This is the metering seat of a normally closed gas valve. Gas comes up through it, and a flat rubber disc closes it from above.

Datum: the valve axis and the floor of the valve chamber. A 4 mm bore goes 3.4 mm down from the floor and supplies the gas; nothing may leak past the seat there. The rubber closes at 1.6 ±0.02 mm above the floor with about 0.7 N and lifts at least 0.1 mm. The rubber's holder hangs 0.3 mm below its face and has a 2.2 mm hole for the seat to reach through. The outlet hole's edge is 3.1 mm from the axis and must stay open.

Pass at least 500 mL/min of air at 1.5 bar gauge, discharging near atmospheric pressure. Shut tight up to 3.5 bar; survive 10 bar. The gas is dry and filtered to 40 microns. We need 2,000 a year.

The flow at the lowest supply sizes the orifice. Choked air passes about 11.8 L/min per mm² and bar absolute, so 0.2 mm gives 0.0314 × 11.8 × 2.5 × 0.8 = 0.74 L/min. It is fully open at a quarter of its diameter, 0.05 mm, half the smallest lift.

The land is only 0.7 mm across. Gas at 3.5 bar then lifts the rubber with π/4 × 0.7² × 0.35 = 0.13 N against 0.7 N. Below the land a cone widens to 3 mm, passing the holder's hole with about 0.4 mm to spare all round.

A 1 mm bore from below leaves 0.9 mm of orifice to micro-drill. The shank is 0.03 mm oversize and pressed in with sealant. A 5.5 mm flange stops it on the floor, fixing the land's height without adjustment, and stays 0.35 mm clear of the outlet hole.

The seat is turned from 316L, which needs no plating on the land. The land is ground to height.

The model, in OpenSCAD:

```openscad
// Valve seat.

$fn = 96;

TIGHT = 0.03;
LEAD = 0.3;
CHAMBER_Z = 14;
SEAT_D = 4;
SEAT_L = 3;
SEAT_FLANGE = 5.5;
SEAT_FLANGE_T = 0.5;
SEAT_Z = 15.6;
ORIFICE = 0.2;  // wide open from a lift of 0.05: 740 mL/min of air at 1.5 bar
ORIFICE_L = 0.9;
LAND_D = 0.7;
CONE_D = 3;
SEAT_BORE = 1;
eps = 0.01;

// Revolves an outline of [diameter, z] about z.
module turned(profile) {
    rotate_extrude()
        polygon(concat(
            [[0, profile[0][1]]],
            [for (p = profile) [p[0] / 2, p[1]]],
            [[0, profile[len(profile) - 1][1]]]
        ));
}

SEAT_H = SEAT_Z - CHAMBER_Z;
SEAT_SHANK = [
    [SEAT_D + TIGHT - 2 * LEAD, -SEAT_L],
    [SEAT_D + TIGHT, LEAD - SEAT_L],
    [SEAT_D + TIGHT, 0],
    [SEAT_FLANGE, 0]
];
SEAT_HEAD = [
    [SEAT_FLANGE, SEAT_FLANGE_T],
    [CONE_D, SEAT_FLANGE_T],
    [LAND_D, SEAT_H]
];

difference() {
    turned(concat(SEAT_SHANK, SEAT_HEAD));

    // bore from the foot, up to the orifice
    translate([0, 0, -SEAT_L - eps])
        cylinder(d = SEAT_BORE, h = SEAT_L + SEAT_H - ORIFICE_L + eps);

    // orifice
    translate([0, 0, -SEAT_L - 2 * eps])
        cylinder(d = ORIFICE, h = SEAT_L + SEAT_H + 3 * eps);
}
```
